At the far end of a robot's forearm, this piece joins a tube to the first wrist joint, whose axis is square to the tube. Measure along the joint's axis from a datum plane. The tube, 37 mm outside and 32 inside, has its centreline 6 mm above the plane and ends 51 mm from the joint's axis. The joint's output flange, 50 mm across and 5 thick, bears upward at 11.5 mm below the plane; it has four M4 threads on a 37 mm circle and a 4 mm dowel at 16 mm radius. The rest of the 50 mm joint body hangs below it and turns; its bearing ring is 50.2 mm across. The next link, 55 mm across, begins 43 mm below the plane and needs a 1 mm gap; a rubber lip seal in that link runs on this piece's end face, on a circle of about 53 mm. The joint gives up to 28 N m. Wires pass from the tube into the joint's hollow shaft and are tied there by hand. The arm gets splashed; 300 are made a year.

The shape is a 55 mm barrel that flows into a 37 mm neck, hollow throughout. That is a cored sand casting in A356-T6, with cast walls of 4.5 mm, 4 mm at the closed end and 6 mm where the neck meets the tube. Round the turning joint body the wall is machined down to 2 mm; there it is only a shroud, as the web above takes the joint's load.

The joint flange seats in a 50 mm pilot against a web 5 mm thick, or 3.5 under the screw heads. Below the pilot the bore opens to 51 mm, so the turning joint body has 0.5 mm all round, and 0.4 mm at its bearing ring. The barrel's open end is faced to a flat rim 1.5 mm wide, on which the next link's seal runs. The flange's screws can only come from the closed end, so four 8 mm holes there line up with them; plugs close these holes afterwards. Four M4 screws at about 3.8 kN hold 4 × 3,800 × 0.15 × 0.0185 = 42 N m, against 28. A 22 mm opening between the holes lets a fitter tie the wires; a silicone cover then snaps into it and keeps splashes out.

A spigot, 31.9 mm outside, 25 inside and 18 long, is bonded into the tube and secured by two M2.5 screws. At 28 N m of bending it sees 14 MPa.

The part in CadQuery (millimetres):

```python
"""Forearm end."""

import cadquery as cq

WRIST = 55
GAP = 1
END_WALL = 4
WRIST_BLEND = 5
FOREARM_D, FOREARM_BORE, FOREARM_SIDE, FOREARM_SPIGOT = 37, 32, 6, 18
J4_MOUTH = 42
FOREARM_END = 28
FOREARM_SEAM = 51
WRIST_NECK = [(8, -2, 22, 21), (23, -1, 20, 20), (37, 0, 18.9, 18.8), (FOREARM_SEAM, 0, FOREARM_D / 2, FOREARM_D / 2)]
WEB = 3.5
WEB_HOLE = 22
CAST_WALL = 4.5
WRIST_ROUND = 8
END_HATCH = (22, FOREARM_END - 2, FOREARM_END - END_WALL)
TAB_ROOM = (11, 8, 2)
KEY_HOLE, KEY_SEAT, KEY_SEAT_DEPTH = 8, 8.8, 5  # DIN 974-1 counterbore for M4; the plugs' seats are shallowest at the outer side, where the plug's head stands out of the rounded edge


class Small:
    """Cartridge of J4 to J6"""
    nose = 31.5
    flange, out_circle, out_count, out_screw, dowel, dowel_at = 50, 37, 4, 4, 4, 16


J4_FACE = Small.nose - J4_MOUTH - GAP  # height of the output flange's seat
CORE_PRINT = 22


def rod(diameter, z0, z1):
    return cq.Workplane("XY", origin=(0, 0, z0)).circle(diameter / 2).extrude(z1 - z0)


def spun(profile):
    return cq.Workplane("XZ").polyline(profile).close().revolve(360, (0, 0, 0), (0, 1, 0))


def barrel(diameter, z0, z1, radius):
    return rod(diameter, z0, z1).faces(">Z").edges().fillet(radius).rotate((0, 0, 0), (0, 0, 1), 180)


def round_neck(rows, wall=0):
    wires = [
        cq.Wire.makeEllipse(a - wall, b - wall, cq.Vector(x, 0, FOREARM_SIDE + shift), cq.Vector(1, 0, 0), cq.Vector(0, 1, 0))
        for x, shift, a, b in rows
    ]
    return cq.Workplane(obj=cq.Solid.makeLoft(wires))


def output_holes(diameter, z0, z1):
    """Cylinders on the output flange's bolt circle."""
    return (
        cq.Workplane("XY", origin=(0, 0, z0))
        .polarArray(Small.out_circle / 2, 180 / Small.out_count, 360, Small.out_count)
        .circle(diameter / 2)
        .extrude(z1 - z0)
    )


def hatch_cut():
    hole, seat, under = END_HATCH
    reach, width, depth = TAB_ROOM
    r = hole / 2
    opening = spun([(0, under - 2.5), (r, under - 2.5), (r, seat - 0.4), (r + 0.4, seat), (r + 2, seat), (r + 2, seat + 9), (0, seat + 9)])
    tab = (
        cq.Workplane("XY", origin=(r + reach / 2 - 3, 0, FOREARM_END - depth))
        .slot2D(reach + 6, width)
        .extrude(4)
    )
    return opening.union(tab)


def flange_socket():
    """The pilot for an output flange, and the room in which a small cartridge's nose runs."""
    r, mouth = Small.flange / 2, Small.nose - GAP
    profile = [(0, 0), (r, 0), (r, 3), (r + 0.5, 3), (r + 0.5, mouth - 0.5), (r + 1, mouth), (0, mouth)]
    return spun([(x, J4_FACE - z) for x, z in profile])


def neck_spigot():
    return (
        cq.Workplane("YZ", origin=(FOREARM_SEAM, 0, FOREARM_SIDE))
        .circle(FOREARM_BORE / 2 - 0.05)
        .extrude(FOREARM_SPIGOT)
        .faces(">X")
        .edges()
        .chamfer(0.5)
    )


def cast_web():
    """The web under a small output flange, with stock on its face, in the pilot and under the screws' heads."""
    pilot = Small.flange / 2 - 2.2
    profile = [(WEB_HOLE / 2, -WEB - 1.5), (WRIST / 2 + 10, -WEB - 1.5), (WRIST / 2 + 10, 4), (pilot, 4), (pilot, 1.5), (WEB_HOLE / 2, 1.5)]
    return spun([(x, J4_FACE - z) for x, z in profile])


def forearm_end_skin():
    """A barrel and its neck, with a blend where they meet."""
    return (
        barrel(WRIST, -J4_MOUTH, FOREARM_END, WRIST_ROUND)
        .union(round_neck(WRIST_NECK))
        .edges(cq.selectors.BoxSelector((14, -30, -35), (32, 30, 35), boundingbox=True))
        .fillet(WRIST_BLEND)
    )


def forearm_end_core():
    hole, seat, under = END_HATCH
    neck_bore = (
        cq.Workplane("YZ", origin=(30, 0, FOREARM_SIDE))
        .circle((FOREARM_BORE - 7) / 2)
        .extrude(FOREARM_SEAM + FOREARM_SPIGOT + CORE_PRINT - 30)
    )
    return (
        barrel(WRIST - 2 * CAST_WALL, -J4_MOUTH - CORE_PRINT, FOREARM_END - END_WALL, 4)
        .union(round_neck(WRIST_NECK[:-1], CAST_WALL))
        .cut(cast_web())
        .union(rod(hole - 4, under - 8, seat + 6 + CORE_PRINT))
        .union(neck_bore)
    )


end = forearm_end_skin().union(neck_spigot())
for cut in (forearm_end_core(), flange_socket(), hatch_cut()):
    end = end.cut(cut)

# Screw and dowel holes in the web that the output flange sits on
web_from, web_to = J4_FACE - 0.3, J4_FACE + WEB + 1.5 + 0.3
end = end.cut(output_holes(Small.out_screw + 0.3, web_from, web_to))
end = end.cut(rod(Small.dowel + 0.03, web_from, web_to).translate((0, Small.dowel_at, 0)))

# The four holes through which the wrist flange's screws go in
key_seat = FOREARM_END - 1.2
end = end.cut(output_holes(KEY_HOLE, J4_FACE + WEB, key_seat + KEY_SEAT_DEPTH))
end = end.cut(output_holes(KEY_SEAT, key_seat, key_seat + KEY_SEAT_DEPTH))

# Two screws secure each bonded spigot
for angle in (-25, 25):
    screw = (
        rod(2.5, FOREARM_BORE / 2 - 3.8, FOREARM_BORE / 2 + 0.3)
        .translate((FOREARM_SEAM + FOREARM_SPIGOT / 2, 0, 0))
        .rotate((0, 0, 0), (1, 0, 0), angle)
        .translate((0, 0, FOREARM_SIDE))
    )
    end = end.cut(screw)

result = end
```
